This plate closes the top of a router's vertical axis and carries its motor. Datum: lift screw's axis at the plate's lower face; x right, y rearward, z up.

- Two 12 mm shafts at x ±26, y 0 end at z 4.5, with M5 threads.
- A 688 bearing (16 x 5 mm) and a 0.5 mm shim sit at the origin and push up with 300 N at most.
- The carriage's neck, 23 mm deep, ends at z 1.5, centred on y 45.5, with M5 threads at x ±26. The plate must locate it, and hold shaft ends and neck within 0.03 mm in height.
- Motor spacer on top, 56.4 mm square: M4 on a 47.14 mm square, 4 mm dowels at x ±23.57, y −14.
- Cable clips on top: M4 at x −33, y −11 and 62. A drag chain, 25 mm wide, hangs below: M3 at x −8 and −16, y 99.
- 800 a year.

Everything sits on one strip, from the motor in front to the chain behind, so I saw it 141 mm long from a 76 x 9 mm extruded section in 6063. Shallow channels run along both faces.

The heights matter most. A 1.5 mm rebate, 0.2 mm wider than the neck, locates the carriage. The shaft seats, with floors at z 4.5, are milled from the same side, so the 3 mm step between them can be held within 0.03 mm.

The bearing seat is 5.5 mm deep, for bearing and shim. Under the top channel that leaves a 2 mm shelf, which sees 300 / (π x 16 x 2) = 3 MPa in shear. The shaft screws are countersunk, because the motor spacer stands over them. The motor's threads go right through.

The part in build123d (millimetres):

```python
"""Z top plate."""

import math
from collections import namedtuple
from build123d import *

TAP_DRILL = {3: 2.5, 4: 3.3, 5: 4.2, 6: 5, 8: 6.8}
CLEAR = {3: 3.4, 4: 4.5, 5: 5.5, 6: 6.6}
SUNK_HEAD = 2.24  # ISO 10642, in thread diameters
Bearing = namedtuple("Bearing", "bore d width inner")
B688 = Bearing(8, 16, 5, 10.6)
Bush = namedtuple("Bush", "bore d length span groove")
LM12LUU = Bush(12, 21, 57, 46, 1.3)
DOWEL_D = 4
DOWEL_PRESS = 0.02
SHIM_T = 0.5
LEAD_IN = 0.5  # chamfer at the mouth of each seat
DRILL_POINT = 140
REAM_STOCK, REAM_ROOM = 0.2, 0.6  # a reamer's hole is drilled this much smaller, and if blind this much deeper
MOTOR_HOLES = 47.14
MOTOR_BOLTS = [(u * MOTOR_HOLES / 2, v * MOTOR_HOLES / 2) for u in (-1, 1) for v in (-1, 1)]
SPACER_DOWELS = [(u * MOTOR_HOLES / 2, -14) for u in (-1, 1)]  # they centre each spacer, and so its motor, on the screw
SHAFT_PLAY = 0.05
X_SCREW_Y = 469
HEAD_X, Z_SCREW_Y, HEAD_W = 139, 418, 76
Z_PLATE_T, Z_CHANNEL_W, Z_RIB, Z_GROOVE_W = 9, 33, 1.5, 14
Z_TOP_FRONT = 31
Z_TOP_REAR = 110
Z_SHAFT_X, Z_SHAFT_SEAT = 26, 4.5
CARRIAGE_T = 34
CARRIAGE_NECK = 23
CARRIAGE_PLAY = 0.2
CARRIAGE_Y = X_SCREW_Y - Z_SCREW_Y  # from the Z screw
CARRIAGE_NECK_Y = (CARRIAGE_NECK - CARRIAGE_T) / 2  # from the X screw
CHAIN_BOLTS = (-6, -14)  # along an end link, from its pin
X_CHAIN_Y = 517
X_CHAIN_MOVING = 137
UP = (0, 0, 1)
DOWN = (0, 0, -1)
REAR = (0, 1, 0)
ON_FLOOR = (Align.CENTER, Align.CENTER, Align.MIN)


def at(point, axis=UP, x_dir=None):
    """A place whose z runs along axis."""
    return Location(Plane(origin=point, x_dir=x_dir, z_dir=axis))


def turned(*points):
    """The half section of a turned piece about z, from (diameter, z) pairs."""
    with BuildSketch(Plane.XZ) as half:
        Polygon(*[(d / 2, z) for d, z in points], align=None)
    return half.sketch


def both_sides(half):
    """A symmetric outline from its right half, listed from the bottom up."""
    return [*half, *[(-x, y) for x, y in reversed(half) if x]]


Holes = namedtuple("Holes", "kind d depth at along through thread", defaults=(False, 0))


def drilled(d, depth, points, along):
    return Holes("drill", d, depth, points, along, True)


def tapped_through(m, depth, points, along):
    return Holes("tap", m, depth, points, along, True, depth)


def countersunk(m, points, along):
    return Holes("countersink", SUNK_HEAD * m, SUNK_HEAD * m / 2, points, along)


def seat(d, depth, points, along):
    """A flat-bottomed seat with a lead-in, finished by the boring head."""
    return Holes("seat", d, depth, points, along)


def reamed(d, depth, points, along):
    return Holes("ream", d, depth, points, along, True)


def far_mouth(d, points, along):
    """The lead-in at the other end of a hole that goes through."""
    return Holes("countersink", d + 2 * LEAD_IN, d / 2 + LEAD_IN, points, along)


def cut_holes(table):
    for h in table:
        if h.kind == "countersink":
            wall = [(h.d, 0), (0, h.depth)]
        elif h.kind == "tap" and not h.through:
            core = TAP_DRILL[h.d]
            point = core / 2 / math.tan(math.radians(DRILL_POINT / 2))
            wall = [(h.d, 0), (h.d, h.thread), (core, h.thread), (core, h.depth), (0, h.depth + point)]
        elif h.kind == "drill" and not h.through:
            wall = [(h.d, 0), (h.d, h.depth), (0, h.depth + h.d / 2 / math.tan(math.radians(DRILL_POINT / 2)))]
        elif h.kind == "ream" and not h.through:
            core, floor = round(h.d - REAM_STOCK, 1), h.depth + REAM_ROOM
            point = core / 2 / math.tan(math.radians(DRILL_POINT / 2))
            wall = [(h.d + 2 * LEAD_IN, 0), (h.d, LEAD_IN), (h.d, h.depth), (core, h.depth), (core, floor), (0, floor + point)]
        elif h.kind in ("seat", "bore", "ream"):
            wall = [(h.d + 2 * LEAD_IN, 0), (h.d, LEAD_IN), (h.d, h.depth), (0, h.depth)]
        else:
            wall = [(h.d, 0), (h.d, h.depth), (0, h.depth)]
        tool = Solid.revolve(turned((0, 0), *wall).face(), 360, Axis.Z)
        with Locations(*[at(p, h.along) for p in h.at]):
            add(tool, mode=Mode.SUBTRACT)


CARRIAGE_TOP_BOLTS = [(s * Z_SHAFT_X, CARRIAGE_NECK_Y) for s in (-1, 1)]


def z_plate_profile():
    """The origin is on the lift screw's axis, in the plate's lower face; z runs up."""
    with BuildSketch(Plane.XZ) as profile:
        Rectangle(HEAD_W, Z_PLATE_T, align=(Align.CENTER, Align.MIN))
        with Locations((0, Z_PLATE_T)):
            Polygon(*both_sides([(Z_CHANNEL_W / 2 - Z_RIB, -Z_RIB), (Z_CHANNEL_W / 2, 0)]), align=None, mode=Mode.SUBTRACT)
        with Locations((Z_SHAFT_X, 0), (-Z_SHAFT_X, 0)):
            Polygon(*both_sides([(Z_GROOVE_W / 2 + 1, 0), (Z_GROOVE_W / 2, Z_RIB)]), align=None, mode=Mode.SUBTRACT)
        with Locations((HEAD_W / 2, Z_PLATE_T / 2), (-HEAD_W / 2, Z_PLATE_T / 2)):
            Polygon((-0.8, 0), (0, -1.5), (0.8, 0), (0, 1.5), align=None, mode=Mode.SUBTRACT)
    return profile.sketch


Z_WEB = Z_PLATE_T - Z_RIB
Z_SHAFT_HOLES = [
    drilled(CLEAR[5], Z_WEB, [(s * Z_SHAFT_X, 0, Z_RIB) for s in (-1, 1)], UP),
    seat(LM12LUU.bore + SHAFT_PLAY, Z_SHAFT_SEAT - Z_RIB, [(s * Z_SHAFT_X, 0, Z_RIB) for s in (-1, 1)], UP),
    drilled(12, Z_WEB, [(0, 0, 0)], UP),
    countersunk(5, [(s * Z_SHAFT_X, 0, Z_PLATE_T) for s in (-1, 1)], DOWN),
]
Z_CLIPS = [(-33, y) for y in (-11, 62)]
Z_TOP_HOLES = [
    *Z_SHAFT_HOLES,
    seat(B688.d, B688.width + SHIM_T, [(0, 0, 0)], UP),
    drilled(CLEAR[5], Z_WEB, [(x, CARRIAGE_Y + y, Z_RIB) for x, y in CARRIAGE_TOP_BOLTS], UP),
    tapped_through(4, Z_PLATE_T, [(u, v, Z_PLATE_T) for u, v in (*MOTOR_BOLTS, *Z_CLIPS)], DOWN),
    reamed(DOWEL_D - DOWEL_PRESS, Z_WEB, [(u, v, Z_RIB) for u, v in SPACER_DOWELS], UP),
    far_mouth(DOWEL_D - DOWEL_PRESS, [(u, v, Z_PLATE_T) for u, v in SPACER_DOWELS], DOWN),
    tapped_through(3, Z_PLATE_T, [(X_CHAIN_MOVING + u - HEAD_X, X_CHAIN_Y - Z_SCREW_Y, 0) for u in CHAIN_BOLTS], UP),
]
Z_TOP_REBATE = (CARRIAGE_Y + CARRIAGE_NECK_Y, CARRIAGE_NECK + CARRIAGE_PLAY)  # middle, width
front = Z_TOP_FRONT
rear = Z_TOP_REAR
rebate = Z_TOP_REBATE
table = Z_TOP_HOLES

with BuildPart() as plate:
    extrude(Pos(0, -front) * z_plate_profile(), amount=front + rear, dir=REAR)
    with Locations((0, rebate[0], 0)):
        Box(HEAD_W, rebate[1], Z_RIB, align=ON_FLOOR, mode=Mode.SUBTRACT)  # locates the carriage
    cut_holes(table)

result = plate.part
```
